A welded floor rack carries a robot controller, a transformer and a welding source. Design its leg.

Heights are from the floor. A 10 mm thick foot plate, 92 mm square, lies under each leg. At the top, the leg ends at 172 mm, level with two rails of 50 mm square tube that meet its sides at right angles on its centre lines. A 4 mm steel deck lies over legs and rails.

The loaded rack weighs about 215 kg, and half of that may come on one leg when it stands on an uneven floor.

Four per rack, 800 a year.

Strength hardly enters: half of 215 kg is about 1,050 N, and even a light tube carries that at under 2 MPa. The joint with the rails decides the section.

A 50 mm rail needs metal close behind both its sides for the fillet welds. I use 60 mm square tube with a 3 mm wall. Its 6 mm corners leave 48 mm of flat, so the gap at the rail's sides is only about 0.1 mm. On a 50 mm leg those welds would fall on the rounded corners, across gaps of up to 6 mm.

The foot plate stands out 16 mm all round, so the leg can be welded down on all four sides.

The length is 172 − 10 = 162 mm, cut square at both ends so that the leg stands flat on its plate and finishes level with the rails. One saw cut from S235 tube makes it, with no holes or further work.

The model, in build123d:

```python
"""Rack leg. It stands along z; z = 0 is its lower end, on the foot plate, 10 mm above the floor."""

from build123d import *

PEDESTAL_H = 730
PEDESTAL_PLATE = 20
COLUMN, LEG, POST, RAIL, GUARD = (250, 6), (80, 3), (60, 3), (50, 3), (25, 2)  # square tubes: size and wall
TABLE_H = 670
TABLE_T = 10
LEG_U, LEG_V = 678, (48, 718)
FOOT_T, SHELF_H, TABLE_SHELF_T = 15, 186, 4
RACK_L, RACK_W, RACK_FOOT_T, DECK_T, RACK_LOW, RACK_HIGH = 1146, 584, 10, 4, 172, 688
CLEANER_H = 578
CLEANER_PLATE = 8
COLUMN_L = PEDESTAL_H - 2 * PEDESTAL_PLATE
FRAME_TOP = TABLE_H - TABLE_T
TUBES = {  # section and cut length
    "Pedestal column": (COLUMN, COLUMN_L),
    "Table leg": (LEG, FRAME_TOP - FOOT_T), "Table long rail": (LEG, 2 * LEG_U - LEG[0]), "Table short rail": (LEG, LEG_V[1] - LEG_V[0] - LEG[0]),
    "Table post": (POST, FRAME_TOP - LEG[0] - SHELF_H - TABLE_SHELF_T), "Table wing": (LEG, 420),
    "Rack leg": (POST, RACK_LOW - RACK_FOOT_T), "Rack long rail": (RAIL, RACK_L - POST[0]), "Rack cross rail": (RAIL, RACK_W - POST[0]),
    "Rack post": (RAIL, RACK_HIGH - RACK_LOW - DECK_T), "Rack top rail": (RAIL, RACK_W - RAIL[0]), "Rack guard": (GUARD, RACK_W - RAIL[0]),
    "Cleaner post": (LEG, CLEANER_H - 2 * CLEANER_PLATE)}
name = "Rack leg"

(size, wall), length = TUBES[name]
with BuildPart() as part:
    with BuildSketch():
        RectangleRounded(size, size, 2 * wall)
        RectangleRounded(size - 2 * wall, size - 2 * wall, wall, mode=Mode.SUBTRACT)
    extrude(amount=length)

result = part.part
```
